- Purpose: hold a roller-lever microswitch beside a moving crank or cam in a circuit breaker, and allow its switching point to be set.
- Switch: body 27.8 mm long, 15.9 mm high and 10.3 mm thick, standing on edge against the bracket. Two M3 screws pass through it from its free side. They lie 24.6 and 34.9 mm above the bracket's seat, 22.2 mm apart lengthwise.
- Seat: flat steel sheet with two M4 threads, 12.7 mm from the switch's mounting face on the side away from the switch. Lengthwise they lie 4.6 and 18.6 mm from the lower switch screw, toward the upper one. The bolts have 9 mm washers.
- Setting: 2 mm each way, lengthwise, with the switch left on its bracket.
- Load: a few newtons on the roller. Some brackets hang upside down.
- Dry indoor air, 45 °C.
- 4,500 a year.

The switch has to stand upright on a flat seat, so a plain angle does the job: 2 mm DC01 sheet, laser cut and folded once. At a few newtons of load, no rib or second flange is needed.

The foot turns away from the switch. Its two bolts can then be loosened beside the switch while it stays in place. The bolts pass through slots 4.5 mm wide, whose ends allow 2 mm of travel each way. The foot is 18.7 mm wide over the bend, which leaves 1.5 mm of sheet beyond the washers.

The switch itself needs no adjustment on the web, so its two holes are simply tapped M3. Two millimetres of sheet give four turns of thread, enough for a light switch, and no nuts have to be held behind the web. The web extends 2 mm past the switch at both ends and at the top, so the whole body lies flat against it.

The model, in OpenSCAD:

```openscad
// Limit bracket, drawn where it stands in the breaker: its seat lies at z = 42,
// the switch's mounting face at x = -59.3, and y runs lengthwise.

$fn = 96;

SHEET = 3;
THIN = 2;
BODY_BOTTOM = 36;
PAN_TOP = BODY_BOTTOM + 2 * SHEET;
// miniature basic switch, DIN 41635 form A
LIMIT_X = [-59.3, -49];
LIMIT_Y = [354.6, 382.4];
LIMIT_Z = [63.8, 79.7];
LIMIT_SCREWS = [
    [LIMIT_Y[0] + 2.8, LIMIT_Z[0] + 2.8],
    [LIMIT_Y[1] - 2.8, LIMIT_Z[1] - 2.8]
];
LIMIT_FOOT = [[-72, 362], [-72, 376]];
LIMIT_SETTING = 2;
eps = 0.01;

function polar(centre, radius, angle) =
    centre + radius * [cos(angle), sin(angle)];

// The section of the bent sheet, in x and z; the inside radius is one thickness.
module folded() {
    bend = [LIMIT_X[0] - 2 * THIN, PAN_TOP + 2 * THIN];
    top = LIMIT_Z[1] + 2;
    step = 360 / $fn;
    polygon(concat(
        [[-78, PAN_TOP]],
        [for (a = [-90 : step : 0]) polar(bend, 2 * THIN, a)],
        [[LIMIT_X[0], top], [LIMIT_X[0] - THIN, top]],
        [for (a = [0 : -step : -90]) polar(bend, THIN, a)],
        [[-78, PAN_TOP + THIN]]
    ));
}

// Two eyes and the tangents between them.
module arm(a, radius_a, b, radius_b) {
    hull() {
        translate(a) circle(radius_a);
        translate(b) circle(radius_b);
    }
}

difference() {
    translate([0, LIMIT_Y[1] + 2, 0])
        rotate([90, 0, 0])
            linear_extrude(LIMIT_Y[1] - LIMIT_Y[0] + 4)
                folded();

    for (p = LIMIT_SCREWS)
        translate([LIMIT_X[0] - THIN - eps, p[0], p[1]])
            rotate([0, 90, 0])
                cylinder(d = 3, h = THIN + 2 * eps);

    for (p = LIMIT_FOOT)
        translate([0, 0, PAN_TOP - eps])
            linear_extrude(THIN + 2 * eps)
                arm(p - [0, LIMIT_SETTING], 2.25, p + [0, LIMIT_SETTING], 2.25);
}
```
